- Keeps dust, labels and dropped screws off the magnets of a 1.2 m linear stage.
- Held at each end by a clamp on a seat 114 mm wide. Each clamp has six M3 screws in a row across the strip, 10, 30 and 50 mm either side of the centre line. The two rows are 1,181 mm apart, and the free span is 1,168 mm.
- Drawn taut with 500 N in all.
- A carriage runs beneath at 2 m/s, its highest lead 10 mm under the strip. Its two uprights pass beside the strip, 118 mm apart.
- Someone may lean a thumb on it next to a clamp, about 100 N, and it must not stay dented.
- Taken off by hand whenever the stage is bolted down.
- 400 a year.

A thumb beside the clamp is the hard case. I estimate up to 800 MPa there, which would leave a dent in annealed 304. Hard-rolled 301 springs back.

At 0.5 mm thick and 114 mm wide the strip weighs 4.4 N/m. Under 500 N it sags 4.4 × 1.168² / (8 × 500) = 1.5 mm, which leaves more than 8 mm over the carriage. The pull itself is only 500 / (114 × 0.5) = 9 MPa.

The width fills the seats and leaves at least 2 mm to each upright. The length of 1,194 mm puts the screw rows 6.5 mm from the ends. Holes of 3.4 mm pass the M3 screws.

It is laser-cut flat, with 0.5 mm corner radii, and its edges are polished because fitters handle it.

The part in CadQuery (millimetres):

```python
"""Cover strip."""

import cadquery as cq

CLEAR = {2.5: 2.7, 3: 3.4, 4: 4.3, 5: 5.5}
LENGTH = 1240
END_LIP = 10
PROFILE_R = 0.5
COVER_W = 114
COVER_T = 0.5  # hard-rolled strip, which springs back from a thumb's push
CLAMP_W = 13
BLOCK_L, TENSION_GAP, COVER_SCREW_PITCH = 24, 2, 20
BLOCK_X = LENGTH / 2 - END_LIP - TENSION_GAP - BLOCK_L
COVER_L = 2 * (BLOCK_X + CLAMP_W)

result = (
    cq.Workplane("XY")
    .box(COVER_L, COVER_W, COVER_T, centered=(True, True, False))
    .edges("|Z")
    .fillet(PROFILE_R)
    .faces(">Z")
    .workplane(origin=(0, 0, COVER_T))
    .rarray(COVER_L - CLAMP_W, COVER_SCREW_PITCH, 2, 6)
    .hole(CLEAR[3])
)
```
